- Job: upper plate of a six-rotor drone's body. It closes six arm clamps, spaced every 60 degrees, against a lower plate 40 mm beneath.
- Datum: body centre, with x along an arm.
- Each clamp: four M4 bolts at x = 88 and 124, y = ±20; two locating pegs, 4 mm across and 1.6 mm high, at x = 88 and 124, y = 0.
- A distribution board lies below. It is twelve-sided, 58 mm from centre to flat, and its sockets reach 59 mm. It must lift out through this plate.
- A deck is held by six M3 standoffs at radius 75 mm, and a canopy by six M3 screws at radius 116 mm, all at 30 degrees and every 60 degrees on.
- The canopy's inside is 134.9 mm from centre to flat.
- Load: 75 N m of upward bending from each arm.
- Outdoors, wet. 2,000 a year.

The two plates work as a pair. With their middles 42 mm apart, an arm's 75 N m becomes 75 / 0.042 = 1.8 kN in the plane of each, so a flat sheet suits the job. I take 2 mm 6061-T6, laser-cut, which needs no tool of its own.

The outline is twelve-sided, 132 mm from centre to flat, and leaves about 3 mm to the canopy. The middle opening is 64 mm from centre to flat, so the board passes with its sockets on. A ring 68 mm wide remains for the clamps.

The 24 clamp bolts get 4.5 mm holes. The pegs get 5 mm holes, loose enough for twelve of them to enter together; being 1.6 mm high, they stay below the sheet's upper face. Two millimetres is little depth for an M3 thread that is used often, so the canopy and deck positions are twelve 4.2 mm holes for pressed-in nuts and standoffs.

CAD program (CadQuery, mm):

```python
"""Top plate."""

import math
import cadquery as cq


def sin(a):
    return math.sin(math.radians(a))


def cos(a):
    return math.cos(math.radians(a))


def polar(r, a):
    return r * cos(a), r * sin(a)


def four(x, y, x0=0, y0=0):
    return [(x0 + i * x, y0 + j * y) for i in (1, -1) for j in (1, -1)]


M4_CLEAR = 4.5
CLINCH_HOLE = {3: 4.2, 4: 5.4}
SHEET = 2
ARMS = 6
PLATE_A, WELL_A = 132, 64  # apothems of the twelve-sided plates and of the well
SOCKET_X = 106
SOCKET_BOLTS = four(18, 20)
SOCKET_PEGS = [(18, 0), (-18, 0)]
PEG_D = 4
DECK_SCREWS = [polar(75, 30 + 60 * k) for k in range(6)]
CANOPY_SCREWS = [polar(116, 30 + 60 * k) for k in range(6)]


def twelve_sided(apothem, r):
    corners = [polar(apothem / cos(15), 15 + 30 * k) for k in range(12)]
    return cq.Workplane("XY").polyline(corners).close().extrude(SHEET).edges("|Z").fillet(r)


def spun(points, angle):
    return [(x * cos(angle) - y * sin(angle), x * sin(angle) + y * cos(angle)) for x, y in points]


def round_the_hub(places):
    return [p for k in range(ARMS) for p in spun([(SOCKET_X + x, y) for x, y in places], 60 * k)]


ARM_BOLTS, ARM_PEGS = (round_the_hub(places) for places in (SOCKET_BOLTS, SOCKET_PEGS))

holes = [(M4_CLEAR, ARM_BOLTS), (CLINCH_HOLE[3], CANOPY_SCREWS + DECK_SCREWS), (PEG_D + 1, ARM_PEGS)]

result = twelve_sided(PLATE_A, 6).cut(twelve_sided(WELL_A, 10))
for d, places in holes:
    result = result.cut(cq.Workplane("XY").pushPoints(places).circle(d / 2).extrude(SHEET))
```
